In a field robot's frame, square tubes cross under square rails and must be held without holes in either. This part is the lower half of the clamp at one crossing.

- Datum: the middle of the crossing, in the plane where tube and rail touch.
- Tube: 40 square, corners R3, below the datum. Rail: 38.1 square, above it and at right angles.
- The upper half has 9 mm holes at ±36 in both directions, and its face lies 2.3 above the datum. M8 bolts come through it from above and reach 8.7 below the datum. They are set to 3 N m, and no spanner gets in from below.
- The next crossing is 116 away along the tube.
- The joint must not slip under 330 N along either member.
- The part slides on from the tube's end.
- Outdoors, mud and rain. 240 a year.

With no access from below, the part itself must hold the threads. It is laser-cut and folded from 5 mm S355, with four M8 threads at ±36. The tube lies in an opening 41.2 wide and rests in notches in both folded flanges. These are 39.9 deep, so the tube stands 0.1 proud and the rail bears on it first. Folding can't hold a tenth, so the seats are milled afterwards.

Four bolts at 3 N m pull 4 x 1.875 = 7.5 kN. Some of that goes into the strips beside the tube, which come to lie on the rail. If only a third reaches the tube, two faces at a friction of 0.15 still hold 750 N.

Under the tube each flange is 14.1 deep. Half the bolt force spread over 41.2 bends it to about 117 MPa. The length of 114 leaves 2 to the next clamp. Powder coat keeps the rust off.

The part in CadQuery (millimetres):

```python
"""Lower clamp, drawn upside down: z = 0 is the strips' upper face as fitted, 0.1 below the datum, and z points down, away from the rail. The tube runs along y.

As fitted, its two strips come to lie on the rail, and the bolts spring their ends up by about 0.5.

The milled seats then pull the tube against the rail with 4.7 kN, and with 2.6 kN at the least within the tolerances."""

import cadquery as cq

TUBE = 40
TUBE_R = 3
CLAMP_T, CLAMP_R, CLAMP_LENGTH, CLAMP_WIDTH, CLAMP_HEIGHT = 5, 7.5, 114, 100, 54
CLAMP_PLAY, CLAMP_BOLT = 1.2, 36  # beside the member; from the crossing's middle
TUBE_DRAW = 0.1

FROM_BASE = (True, True, False)


def clamp_sheet(size, draw):
    """One half of a clamp: its member runs along y through both flanges, and is drawn down onto the other half's member."""
    rise, window = CLAMP_R + CLAMP_T, size + CLAMP_PLAY
    inside = (
        cq.Workplane("XY", origin=(0, 0, CLAMP_T))
        .box(CLAMP_WIDTH, CLAMP_LENGTH - 2 * CLAMP_T, CLAMP_HEIGHT, centered=FROM_BASE)
        .edges("|X and <Z")
        .fillet(CLAMP_R)
    )
    opening = (
        cq.Workplane("XY")
        .box(window, CLAMP_LENGTH, size - draw, centered=FROM_BASE)
        .edges("|Y and >Z")
        .fillet(TUBE_R)
    )
    return (
        cq.Workplane("XY")
        .box(CLAMP_WIDTH, CLAMP_LENGTH, CLAMP_HEIGHT, centered=FROM_BASE)
        .edges("|X and <Z")
        .fillet(rise)
        .edges("|Y and >Z")
        .fillet(26)
        .cut(inside)
        .cut(opening)
    )


LOWER_CLAMP_HOLES = (
    cq.Workplane("XY")
    .rarray(2 * CLAMP_BOLT, 2 * CLAMP_BOLT, 2, 2)
    .circle(8 / 2)
    .extrude(CLAMP_T)
)

result = clamp_sheet(TUBE, TUBE_DRAW).cut(LOWER_CLAMP_HOLES)
```
